The torch of a welding robot bolts to a face that must follow ISO 9409-1-63-4-M6: 80 mm spigot, 40 mm recess, four M6 and one 6 mm dowel on a 63 mm circle. Behind it is the last reducer's output, 70 mm across and 3 mm proud of its fixed housing, with eight M4 threads on a 56 mm circle. A steel tube of 40 x 1 mm ends in the part from behind, and a cable with a 28 mm pin passes through. The joint peaks at 49 N m, and torches are changed often by hire customers. A 5 mm gauge blade must find the joint's zero at the rim. Plan for 300 a year.

Frequent torch changes wear threads and spigot, so the flange is C45 steel, nickel plated, rather than aluminium. It is turned from both sides, then drilled, tapped and reamed in one set-up, so the dowel and the threads agree.

It stands 14 mm proud of the reducer. A recess 2 mm deep behind centres it on the 70 mm output. The tube is glued into a 40.15 mm seat, and the standard's recess is 6 mm deep from the front. A 2 mm web with a 38 mm bore between them stops the tube and passes the pin.

Eight M4 screws sit in counterbores, at least 22.5° round from the M6 threads and the dowel. At 4 kN each they hold 8 x 4,000 x 0.12 x 0.028 = 107 N m by friction, twice the peak. An 86 mm collar behind the spigot gives room for the 5 mm zero notch.

CAD program (FreeCAD, mm):

```python
"""Tool flange."""

import math
import FreeCAD as App
import Part
from FreeCAD import Vector

Z = Vector(0, 0, 1)
CLEAR = {3: 3.4, 4: 4.5, 5: 5.5, 6: 6.6, 8: 9, 10: 11, 12: 13.5, 16: 18}  # ISO 273 clearance holes
PLAY = 0.04  # off every spigot
LEAD = 0.5  # lead-in of bores and shaft ends
ZERO_WIDE, ZERO_DEEP = 5, 5  # each joint has a pair of notches; at its zero a 5 mm gauge blade enters both


def ring(z, pcd, count, start=0):
    """The points of a bolt circle at height z."""
    angles = [math.radians(start + 360 * k / count) for k in range(count)]
    return [Vector(pcd / 2 * math.cos(a), pcd / 2 * math.sin(a), z) for a in angles]


WAVE_25_NOSE, WAVE_25_NOSE_PCD, WAVE_25_NOSE_SCREWS, WAVE_25_NOSE_SCREW = 70, 56, 8, 4
DOWEL_GRIP = 0.02
BOND_GAP = 0.15
PILOT = 2  # depth of the recesses that centre on a strain wave unit
FLANGE_D, FLANGE_T, FLANGE_COLLAR, FLANGE_RECESS, FLANGE_PCD = 80, 14, (86, 6), (40, 6), 63  # ISO 9409-1-63-4-M6
J6_SLEEVE = (40, 1)
J6_SLEEVE_SEAT = 6
FLANGE_HOLES = ring(FLANGE_T, WAVE_25_NOSE_PCD, WAVE_25_NOSE_SCREWS, 22.5)
FLANGE_SINK = (7.5, 4.5)
FLANGE_THREADS = ring(FLANGE_T, FLANGE_PCD, 4, 45)
FLANGE_DOWEL = [Vector(FLANGE_PCD / 2, 0, FLANGE_T)]
FLANGE_ZERO = 6


def drill(shape, points, d, depth, sink=None):
    """Cuts holes down from the points; a thread stands at its major diameter. sink: diameter and depth of a counterbore."""
    for p in points:
        shape = shape.cut(Part.makeCylinder(d / 2, depth, p, -Z))
        if sink:
            shape = shape.cut(Part.makeCylinder(sink[0] / 2, sink[1] + 2, p - Z * sink[1], Z))
    return shape


def bore(shape, at, out, steps):
    """Cuts a stepped bore with a lead-in at its mouth."""
    for d, depth in steps:
        shape = shape.cut(Part.makeCylinder(d / 2, depth, at, -out))
    mouth = steps[0][0] / 2
    return shape.cut(Part.makeCone(mouth + LEAD + 1, mouth, LEAD + 1, at + out, -out))


FLANGE_BACK_BORE = [(WAVE_25_NOSE, PILOT), (J6_SLEEVE[0] + BOND_GAP, PILOT + J6_SLEEVE_SEAT), (J6_SLEEVE[0] - 2 * J6_SLEEVE[1], FLANGE_T + PILOT)]
FLANGE_FRONT_BORE = [FLANGE_RECESS]

collar = Part.makeCylinder(FLANGE_COLLAR[0] / 2, FLANGE_COLLAR[1] + PILOT, Vector(0, 0, -PILOT))
spigot_r = FLANGE_D / 2 - PLAY / 2
spigot = Part.makeCylinder(spigot_r, FLANGE_T - LEAD - FLANGE_COLLAR[1], Vector(0, 0, FLANGE_COLLAR[1]))
lead = Part.makeCone(spigot_r, FLANGE_D / 2 - LEAD, LEAD, Vector(0, 0, FLANGE_T - LEAD))
flange = collar.fuse(spigot).fuse(lead).removeSplitter()

flange = bore(flange, Vector(0, 0, -PILOT), -Z, FLANGE_BACK_BORE)
flange = bore(flange, Vector(0, 0, FLANGE_T), Z, FLANGE_FRONT_BORE)

flange = drill(flange, FLANGE_HOLES, CLEAR[WAVE_25_NOSE_SCREW], FLANGE_T, FLANGE_SINK)
flange = drill(flange, FLANGE_THREADS, 6, FLANGE_T)
flange = drill(flange, FLANGE_DOWEL, 6 - DOWEL_GRIP, 6)

# An open notch in the rim of the collar, from the back face
notch_y = FLANGE_COLLAR[0] / 2 - ZERO_DEEP + ZERO_WIDE / 2
notch_end = Part.makeCylinder(ZERO_WIDE / 2, FLANGE_ZERO + 1, Vector(0, notch_y, -PILOT - 1))
notch_mouth = Part.makeBox(ZERO_WIDE, ZERO_DEEP + ZERO_WIDE, FLANGE_ZERO + 1, Vector(-ZERO_WIDE / 2, notch_y, -PILOT - 1))
flange = flange.cut(notch_end.fuse(notch_mouth).removeSplitter())

result = flange.removeSplitter()
Part.show(result)
```
